- The back, top and rear sides of a robot vacuum's charging dock, which stands against a wall.
- Datum: the dock's centre on the floor; y to the wall, z up, in mm.
- Base: its rim at z 4.5 is 149 x 51 with corners of 15. Two screw towers at (22, 15) and (-22, 15) have their seats at z 84.7; 2.9 screws come up through them.
- Front: a dark cover, 2.2 thick, fills the outline ahead of y -4 up to z 96.7. Its top edge has a tongue 1.1 high.
- Two sprung contacts at x +47.5 and -47.5, z 67, slide along y. Their stems, 3.7 across, lie in slots of the base at y 5 that are open above. After 4 of travel they must stop at y 22.6.
- Circuit board: top at z 59.6, round y -6. It sends three infrared beams forward, which must stay apart at x +7 and -7.
- Supply plug: barrel housing 8.8 across, enters the +x side at y 4, z 13.
- Robot's push: up to 17 N on each contact.
- Overall height: at most 110. Yearly: 100,000.

Its top and sides stay in view, so it carries no screws outside. I mould it in white ABS as a hood that drops over the base. Two bosses hang from its roof to z 84.7 and take the screws from below.

It starts on the base's outline at z 4.5 and tapers by 0.6 degrees to a height of 99 mm, so it draws straight off its core. The walls are 2.2 mm thick. A groove under the roof takes the front's tongue and holds that cover without fasteners.

Ribs under the roof do two more jobs. A pair at x +47.5 and -47.5 comes down to z 69.4 and closes the open slots over the contacts' stems, so these cannot jump out. A pair of vanes at x +7 and -7 ends 0.5 mm above the board and parts the three beams.

The back wall stops the contacts. It leans on the room's wall, which takes the robot's push. A 10 mm hole lets the plug in, and is the only feature that needs a slide.

CAD program (build123d, mm):

```python
"""Dock shell."""

from functools import cache
from math import radians, tan
from build123d import *

SIDES = (1, -1)  # left, right
DRAFT = 0.6
PILOT_3 = 2.3
BOSS_3 = 6.4
DOCK_W = 149
DOCK_D = 51
DOCK_H = 99
DOCK_CORNER = 15
DOCK_WALL = 2.2
DOCK_LIP = 4.5
DOCK_ROOF = 96.7
DOCK_SPLIT = -4
CONTACT_X = 47.5
CONTACT_Z = 67
FIN_T = 4.4
JACK_Y, JACK_Z = 4, 13
DOCK_TOWERS = ((22, 15), (-22, 15))
DOCK_BOARD_Z = 58
DOCK_BOARD = (64, 24, 1.6)
DOCK_BULKHEAD = 5


def lean(height, draft=DRAFT):
    return abs(height) * tan(radians(draft))


def rect(x0, x1, y0, y1, r=0):
    with BuildSketch() as outline:
        with Locations(((x0 + x1) / 2, (y0 + y1) / 2)):
            Rectangle(abs(x1 - x0), abs(y1 - y0))
        if r:
            fillet(outline.vertices(), r)
    return outline.sketch


def centred(w, l, r=0):
    return rect(-w / 2, w / 2, -l / 2, l / 2, r)


class Slab(BasePartObject):
    """An outline on a plane, extruded straight from z0 to z1."""

    def __init__(self, outline, z0, z1, plane=Plane.XY, mode=Mode.ADD):
        solids = [Solid.extrude(face.moved(Pos(0, 0, z0)), (0, 0, z1 - z0)).moved(plane.location) for face in outline.faces()]
        super().__init__(Part(solids), mode=mode)


class Drafted(BasePartObject):
    """An outline extruded from root to tip, narrowing by the draft. It has its true size at the tip, or at the height true."""

    def __init__(self, outline, root, tip, true=None, draft=DRAFT, plane=Plane.XY, mode=Mode.ADD):
        neutral = Plane((0, 0, tip if true is None else true), z_dir=(0, 0, tip - root))
        solids = []
        for face in outline.faces():
            prism = Solid.extrude(face.moved(Pos(0, 0, root)), (0, 0, tip - root))
            walls = [f for f in prism.faces() if abs(f.normal_at().Z) < 0.5]
            solids.append(prism.draft(walls, neutral, draft).moved(plane.location))
        super().__init__(Part(solids), mode=mode)


class Post(BasePartObject):
    """A round boss or cored hole with draft, d across at its tip."""

    def __init__(self, d, root, tip, draft=DRAFT, mode=Mode.ADD):
        cone = Solid.make_cone(d / 2 + lean(tip - root, draft), d / 2, abs(tip - root), Plane((0, 0, root), x_dir=(1, 0, 0), z_dir=(0, 0, tip - root)))
        super().__init__(Part([cone]), mode=mode)


class Pin(BasePartObject):
    """A plain cylinder along the plane's z."""

    def __init__(self, d, z0, z1, plane=Plane.XY, mode=Mode.ADD):
        super().__init__(Part([Solid.make_cylinder(d / 2, abs(z1 - z0), plane.offset(min(z0, z1)))]), mode=mode)


CUT, KEEP = Mode.SUBTRACT, Mode.INTERSECT


def dock_plan(inset=0):
    return centred(DOCK_W - 2 * inset, DOCK_D - 2 * inset, DOCK_CORNER - inset)


def dock_front_room(grow):
    """The part of the dock's wall that is dark; its upper corners on the sides are round."""
    with BuildSketch() as side:
        add(rect(-DOCK_D, DOCK_SPLIT + grow, 0, DOCK_ROOF))
        fillet(side.vertices().group_by(Axis.Y)[-1].sort_by(Axis.X)[-1], 5)
    with BuildPart() as room:
        Slab(side.sketch, -DOCK_W, DOCK_W, Plane.YZ)
        with BuildPart(mode=KEEP):
            Drafted(rect(-DOCK_W, DOCK_W, -DOCK_D, DOCK_SPLIT + grow), 0, DOCK_H, true=0)
    return room.part


def dock_tongue(grow, z0, z1):
    """The tongue on the front's upper and lower edge, or grown, its groove."""
    inset = lean(z0 - DOCK_LIP)
    with BuildSketch() as plan:
        add(dock_plan(inset + 1.15 - grow))
        add([dock_plan(inset + DOCK_WALL + grow), rect(-DOCK_W, DOCK_W, DOCK_SPLIT - 7 + grow, DOCK_D)], mode=CUT)
    with BuildPart() as tongue:
        Slab(plan.sketch, z0, z1)
    return tongue.part


def jack_hole():
    with BuildPart() as hole:
        with Locations((0, JACK_Y, JACK_Z)):
            Pin(10, DOCK_W / 2 - DOCK_WALL - 1, DOCK_W / 2 + 1, Plane.YZ)
    return hole.part


@cache
def dock_shell_blank():
    with BuildPart() as shell:
        Drafted(dock_plan(), DOCK_LIP, DOCK_H, true=DOCK_LIP)
        fillet(shell.edges().group_by(Axis.Z)[-1], 1.2)
        Drafted(dock_plan(DOCK_WALL), 0, DOCK_ROOF, true=DOCK_LIP, mode=CUT)
        add([dock_front_room(0), dock_tongue(0.1, DOCK_ROOF, DOCK_ROOF + 1.2)], mode=CUT)
        with Locations(*DOCK_TOWERS):
            Post(BOSS_3, DOCK_ROOF, DOCK_ROOF - 12)
            Pin(PILOT_3, DOCK_ROOF - 12, DOCK_ROOF, mode=CUT)
        for s in SIDES:  # ribs that close the slots over the contacts' stems, and the vanes that part the beams
            Drafted(rect(s * CONTACT_X - 0.6, s * CONTACT_X + 0.6, DOCK_BULKHEAD - 0.4, DOCK_BULKHEAD + 8), DOCK_ROOF, CONTACT_Z + FIN_T / 2 + 0.2)
            Drafted(rect(s * 7 - 0.55, s * 7 + 0.55, -DOCK_D / 2 + 4, -8), DOCK_ROOF, DOCK_BOARD_Z + DOCK_BOARD[2] + 0.5)
    return shell.part


with BuildPart() as shell:
    add(dock_shell_blank())
    add(jack_hole(), mode=CUT)

result = shell.part
```
